- Holds the first clip of a robot's hose conduit above the roof of its cabinet.
- Rests on two round posts, 18 mm across and 18 mm high, at x = -75 and 45 from the bracket's middle. M6 screws pass down through bracket and posts.
- The clip stands at x = 5 on an M6 stud 6 mm long; its foot is 16 x 20 mm and should sit 30 to 35 mm above the roof.
- Allow a 200 N pull if the conduit snags.
- Free area: 130 mm to each end and 25 mm to each side of the middle.
- Indoors, in sight of the operator, often handled. 300 a year.

The clip's height settles the thickness. On 18 mm posts, 12.7 mm plate puts its foot at 30.7 mm and offers twice the thread that the stud needs.

A flat bar is enough. With 200 N at the clip, between posts 120 mm apart, the bending moment is 200 x 80 x 40 / 120 = 5.3 N m. At the threaded hole, 30 x 12.7 mm of metal remain, and the stress is 7 MPa.

The bar is 36 mm wide, so the 18 mm posts and the clip's foot sit fully under and on it. It is 210 mm long with 5 mm corner radii. The screws get 6.6 mm clearance holes.

The outline is laser cut from 6061-T6. The three holes are drilled in a jig and the middle one tapped. Tumbling takes the sharp edges off a piece that hands will touch, and the bare metal has no paint to chip.

The part in CadQuery (millimetres):

```python
"""Conduit bracket."""

import cadquery as cq

BRACKET_L = 210
BRACKET_W = 36
BRACKET_T = 12.7
BRACKET_POSTS = (-75, 45)
BRACKET_HOLDER = 5
SCREW = {3: (3.4, 0.5), 4: (4.5, 0.7), 5: (5.5, 0.8), 6: (6.6, 1), 8: (9, 1.25), 10: (11, 1.5), 12: (13.5, 1.75), 16: (17.5, 2)}  # clearance hole, pitch

result = (
    cq.Workplane("XY")
    .box(BRACKET_L, BRACKET_W, BRACKET_T, centered=(True, True, False))
    .edges("|Z")
    .fillet(5)
    .faces(">Z")
    .workplane(origin=(0, 0, BRACKET_T))
    .pushPoints([(x, 0) for x in BRACKET_POSTS])
    .hole(SCREW[6][0])
    .faces(">Z")
    .workplane(origin=(0, 0, BRACKET_T))
    .pushPoints([(BRACKET_HOLDER, 0)])
    .hole(6)
)
```
